An air cylinder slows down at each end by squeezing trapped air through a 1 mm hole, and this small adjuster sets how fast the air escapes. Measured out from the cylinder's axis, the hole's rim is at 4.5 mm, an M3 x 0.35 thread runs from 5.05 to 7.5 mm, and a plain 3.6 mm bore continues to the surface at 11 mm; after fitting, that bore's mouth is closed in to 2.8 mm between 10.25 and 10.7 mm, and this must keep the adjuster from leaving under 10 bar. It must seal in the plain bore, hold its setting against vibration, turn with a screwdriver from outside and lie below the surface at its normal setting, slightly open. Two go into each cylinder, 2,000 a year.

Fine control comes from a slim cone on a fine thread. The cone grows from 0.5 to 1.5 mm over 1.5 mm of length, so one 0.35 mm turn changes its diameter at the rim by only 0.23 mm. It shuts the 1 mm hole halfway up.

The needle is turned from 303 stainless bar, which machines cleanly at this size and doesn't corrode in moist air. A groove with a 2 mm root takes a 2 x 1 mm O-ring. In the 3.6 mm bore the ring is squeezed by 20 %, which seals the air and gives the friction that holds the setting.

Outside the groove, a 3.5 mm head is too big for the 2.8 mm mouth, while a 2.6 mm stem passes through it with the screwdriver slot. The head meets the mouth about 2.5 turns from shut, with more than three threads still engaged. At 0.7 of a turn open, the 6.9 mm long needle ends 0.1 mm below the surface.

The part in FreeCAD (millimetres):

```python
"""Cushion needle, its tip on z = 0 and its slot up; at 0.7 of a turn open the tip is 4 mm from the cylinder's axis."""

import FreeCAD as App
import Part
from FreeCAD import Vector

MOUTH = 0.2  # chamfer at the start of the needle's thread
NEEDLE_GLAND_D = 3.6
NEEDLE_HOLE_D = 3  # under the gland
NEEDLE_TIP_D, NEEDLE_CONE_D, NEEDLE_CONE_L = 0.5, 1.5, 1.5
NEEDLE_GROOVE_Z, NEEDLE_GROOVE_W = 3.8, 1.3  # its O-ring is still 0.5 under the lip when fully open
NEEDLE_HEAD_Z = NEEDLE_GROOVE_Z + NEEDLE_GROOVE_W
NEEDLE_HEAD_D, NEEDLE_HEAD_L, NEEDLE_STEM_D = 3.5, 0.5, 2.6
NEEDLE_L, NEEDLE_SLOT_W, NEEDLE_SLOT_DEPTH = 6.9, 1, 0.8
NEEDLE_RING = (2, 1)


def half_section(points):
    """A closed outline of (radius, z), to be revolved about Z."""
    corners = [Vector(r, 0, z) for r, z in points]
    return Part.Face(Part.makePolygon(corners + corners[:1]))


def needle_profile():
    """From the tip: cone, thread, groove, and the head that meets the staked lip."""
    shank, groove, head = NEEDLE_HOLE_D / 2, NEEDLE_RING[0] / 2, NEEDLE_HEAD_D / 2
    return [(NEEDLE_TIP_D / 2, 0), (NEEDLE_CONE_D / 2, NEEDLE_CONE_L), (shank - MOUTH, NEEDLE_CONE_L), (shank, NEEDLE_CONE_L + MOUTH),
            (shank, NEEDLE_GROOVE_Z), (groove, NEEDLE_GROOVE_Z), (groove, NEEDLE_HEAD_Z),
            (head, NEEDLE_HEAD_Z), (head, NEEDLE_HEAD_Z + NEEDLE_HEAD_L)]


stem = NEEDLE_STEM_D / 2
section = half_section([(0, 0), *needle_profile(), (stem, NEEDLE_HEAD_Z + NEEDLE_HEAD_L), (stem, NEEDLE_L), (0, NEEDLE_L)])
needle = section.revolve(Vector(0, 0, 0), Vector(0, 0, 1), 360)
slot = Part.makeBox(NEEDLE_GLAND_D, NEEDLE_SLOT_W, 2 * NEEDLE_SLOT_DEPTH,
                    Vector(-NEEDLE_GLAND_D / 2, -NEEDLE_SLOT_W / 2, NEEDLE_L - NEEDLE_SLOT_DEPTH))

result = needle.cut(slot)
Part.show(result)
```
